We need the motor-side half of a ventilator's pod. Its mate closes against it at x = 0; this half lies on the +x side. Measure from the machine's middle, y outward and z up, in mm.

1. The gearmotor, 32 across, lies along x from 5 to 57, centred at (y, z) = (102, -3.5).
2. A frame plate fills x ±3. M3 x 16 cap screws enter from this side at (78, 50), (111.5, 29.5) and (71, -27), pass the plate and bite in threads from x = -3 to -9.
3. The mate's lip is 1.7 thick, starts 1.4 under the skin and stands 2 past the seam.
4. The plate's tab, 28 high and tilted 16 degrees, leaves through the outer wall near z = 0.
5. A horn's neck, 28 by 26 with corner radius 9, rises through the floor at y = 91, between a shoulder at z -36.2 and tabs at -33.3.
6. A 12 mm round battery socket with a 15 mm flange sits at (18, 124.5, 21.5), facing outward and 27 degrees up, in a panel of 2.
7. 100 a year, painted white, wiped daily.
8. At the top the pod ends in an open neck, 40 wide along x, its rim running from (y, z) = (63, 78) to (56, 51). The plate and the wiring pass through it into a bridge, whose collar stands 0.2 off the rim.

The shell is printed in ABS standing on its seam, with a 2.5 mm wall, then filled and painted; the quantity rules out a mould.

The screws decide the inside. Each runs in a 10 mm boss that starts on the plate at x = 3. The head seats at x = 8, leaving 5 mm of plastic under it, and the 16 mm screw then reaches x = -8, 5 mm into its thread. Beyond the seat a 6.6 mm well gives the key its way in. Where the pod curves away, the well opens to the side.

At the seam a rebate leaves a rim 1.2 mm thick and 2.2 mm deep, so the mate's lip has 0.2 mm of play. The battery socket cannot seat on a curved skin, so it gets a flat round seat of 16 mm, 2 mm thick, with a 12.4 mm hole. The floor is cut 0.2 mm clear of the horn's neck all round.

The model, in CadQuery:

```python
"""Far rear shell."""

import math
from itertools import accumulate
import cadquery as cq

HEAD_LEAN = 16  # the tilt of the plate's tab, which rises outward
POLE_AT = (47, 159)
FLOOR_Z = -36
NECK = (63, 78, 56, 51, 20, 7, 13)
POD_ROWS = (
    (107, FLOOR_Z, 76, FLOOR_Z, 32, 8, 8),
    (117, -32, 64, -33, 52, 12, 12),
    (125, -24, 56, -26, 64, 13, 14),
    (131, -12, 52, -15, 68, 13, 14),
    (132, 1, 52, -2, 66, 13, 14),
    (128, 16, 55, 12, 60, 13, 13),
    (120, 31, 59, 24, 52, 13, 12),
    (109, 46, 63, 35, 42, 12, 11),
    (96, 59, 65, 43, 31, 10, 11),
    (80, 71, 63, 48, 23, 8, 12),
    NECK,
)
CROWN_AT = (0, 0.38, 0.68, 0.84, 0.93)  # points on a crowned face, as shares of the half length
CREASE_AT = 0.95
END_AT = ((0.975, 0.07), (0.992, 0.24), (1, 0.5), (0.992, 0.76), (0.975, 0.93))  # points across an end face
POINT_STEPS = (12, 9.5, 5.2, 3, 2.4, 3.6, 5)
WALL = 2.5
PLAY = 0.2  # a side, between printed pieces
LIP_FROM, LIP_LENGTH = 1.4, 2  # LIP_FROM is a depth under the skin
FAR_SCREWS = ((78, 50, 175, 25.5), (111.5, 29.5, 38, 26), (71, -27, 235, 41))
WELL_D = 6.6
WELL_BOSS_D = 10
WELL_FLOOR = 8
M3_CLEAR = 3.4
SPINE_T = 6
HORN_NECK_Y = 91
HORN_NECK = (28, 26)
HORN_NECK_R = 9
HORN_TOP = FLOOR_Z + WALL + PLAY + 2
CLAMP_DROP, CLAMP_H = 37, 28
TAB_ROOT = -30
NUT_PANEL = 2
INLET = cq.Plane((18, 124.5, 21.5), (1, 0, 0), (0, 0.89, 0.45))  # the battery's socket, GX12
GX_D = 12
GX_FLANGE = 15


def ring_points(row):
    """Points round one row, from the middle of its +x end."""
    outer, inner = cq.Vector(0, *row[:2]), cq.Vector(0, *row[2:4])
    a, b = (crown / (outer - inner).Length for crown in row[5:])
    side = [(u, a * (u / CREASE_AT) ** 2) for u in CROWN_AT]
    side += [(u, a + (1 - a - b) * v) for u, v in END_AT]
    side += [(u, 1 - b * (u / CREASE_AT) ** 2) for u in CROWN_AT[::-1]]
    ring, first = side + [(-u, v) for u, v in side[-2:0:-1]], len(POINT_STEPS)
    return [outer + (inner - outer) * v + cq.Vector(row[4] * u, 0, 0) for u, v in ring[first:] + ring[:first]]


def ring_wire(points):
    steps = (POINT_STEPS[::-1] + POINT_STEPS) * 2
    edge = cq.Edge.makeSpline(points, periodic=True, parameters=[0, *accumulate(steps)])
    return cq.Wire.assembleEdges([edge])


def row_plane(row, shift):
    """The plane of a row, moved by shift along its normal, which points along the loft."""
    outer, inner = cq.Vector(0, *row[:2]), cq.Vector(0, *row[2:4])
    normal = cq.Vector(1, 0, 0).cross(outer - inner).normalized()
    return cq.Plane((outer + inner) * 0.5 + normal * shift, (1, 0, 0), normal)


def refined(rows):
    """The rows with one more between each two, on a smooth curve."""
    ends = [[3 * p - 3 * q + r for p, q, r in zip(*three)] for three in (rows[:3], rows[:-4:-1])]
    wide, out = [ends[0], *rows, ends[1]], [rows[0]]
    for four in zip(wide, wide[1:], wide[2:], wide[3:]):
        out += [[(9 * (q + r) - p - s) / 16 for p, q, r, s in zip(*four)], four[2]]
    return out


def lofted(rows, depth, start, end):
    """The solid that lies depth under the skin through rows; start and end move its end faces along the loft."""
    fine = refined(refined(rows))
    grid, rings = [ring_points(row) for row in fine[:2] + fine[2:-2:2] + fine[-2:]], []
    for i, ring in enumerate(grid):
        below, above = grid[max(i - 1, 0)], grid[min(i + 1, len(grid) - 1)]
        inward = [(ring[(j + 1) % len(ring)] - ring[j - 1]).cross(above[j] - below[j]) for j in range(len(ring))]
        rings.append([point + way.normalized() * depth for point, way in zip(ring, inward)])
    for i, shift in ((0, start), (-1, end)):
        plane = row_plane(rows[i], shift)
        rings[i] = [point.projectToPlane(plane) for point in rings[i]]
    return cq.Solid.makeLoft([ring_wire(ring) for ring in rings])


def pod_body(depth=0, past_neck=0):
    return cq.Workplane(obj=lofted(POD_ROWS, depth, depth, past_neck))


def plus_x(body):
    """The part of a body on the +x side of the seam."""
    return body.intersect(cq.Workplane("XY").box(200, 400, 400, centered=(False, True, True)))


def seam_wire(depth, past_neck):
    """The outline of pod_body at the seam."""
    return plus_x(pod_body(depth, past_neck)).faces("<X").wires().val()


def rod(plane, d, start, end):
    """A cylinder along a plane's normal."""
    return cq.Workplane(plane).workplane(offset=start).circle(d / 2).extrude(end - start)


def turned_yz(origin, angle):
    """A plane parallel to YZ, with its x direction turned by angle from +y towards +z."""
    angle = math.radians(angle)
    return cq.Plane(origin, (0, math.cos(angle), math.sin(angle)), (1, 0, 0))


TAB = turned_yz((0, 0, 0), HEAD_LEAN)  # the frame plate's plane, turned to the tab's tilt


def shell_bosses(screws, d, start, end):
    bosses = cq.Workplane("XY")
    for y, z, way, _ in screws:
        plane = turned_yz((start, y, z), way)
        bosses = bosses.add(cq.Workplane(plane).center(d, 0).slot2D(3 * d, d).extrude(end - start))
    return bosses.combine().intersect(pod_body(WALL * 0.7, -1))


def pod_skin():
    crest = cq.Workplane("XY", origin=(0, 0, NECK[1] - PLAY)).box(400, 400, 100, centered=(True, True, False))
    return pod_body().cut(pod_body(WALL, 1)).cut(crest)  # breaks the sharp crest of the neck's rim


def pod_half():
    """The +x half of the far pod, with the rebate for the other half's lip."""
    rebate = (
        cq.Workplane("YZ")
        .newObject([seam_wire(LIP_FROM - PLAY, 1)])
        .toPending()
        .extrude(LIP_LENGTH + PLAY, both=True)
    )
    return plus_x(pod_skin()).cut(rebate).cut(horn_opening())


def rear_half(screws):
    """The +x half, with the screw wells."""
    reach = max(row[4] for row in POD_ROWS)
    half = pod_half().union(shell_bosses(screws, WELL_BOSS_D, SPINE_T / 2, reach))
    for y, z, way, x in screws:
        axis = turned_yz((0, y, z), 0)
        half = half.cut(rod(axis, M3_CLEAR, 0, WELL_FLOOR + 1))
        half = half.cut(rod(axis, WELL_D, WELL_FLOOR, reach))
        half = half.cut(
            cq.Workplane(turned_yz((x, y, z), way)).box(WELL_D, WELL_D + PLAY, reach, centered=(False, True, False))
        )
    return half


def horn_opening():
    return (
        cq.Workplane("XY", origin=(0, HORN_NECK_Y, FLOOR_Z - 1))
        .rect(HORN_NECK[0] + 2 * PLAY, HORN_NECK[1] + 2 * PLAY)
        .extrude(HORN_TOP - FLOOR_Z + 1)
        .edges("|Z")
        .fillet(HORN_NECK_R + PLAY)
    )


def with_seat(shell, plane, d, panel, depth=2 * WALL):
    """The shell with a flat round seat, d across and panel thick, for a fitting."""
    return (
        shell.union(rod(plane, d + 3.2, -depth, 0))
        .cut(rod(plane, d, 0, 2 * WALL))
        .cut(rod(plane, d, -depth - WALL, -panel))
    )


def tab_opening():
    return (
        cq.Workplane(TAB)
        .center(POLE_AT[1] + TAB_ROOT, -CLAMP_DROP)
        .rect(CLAMP_H, CLAMP_H + 4 * PLAY)
        .extrude(SPINE_T / 2 + 2 * PLAY, both=True)
    )


result = (
    with_seat(rear_half(FAR_SCREWS), INLET, GX_FLANGE + 1, NUT_PANEL)
    .cut(tab_opening())
    .cut(rod(INLET, GX_D + 2 * PLAY, -NUT_PANEL, 0))
)
```
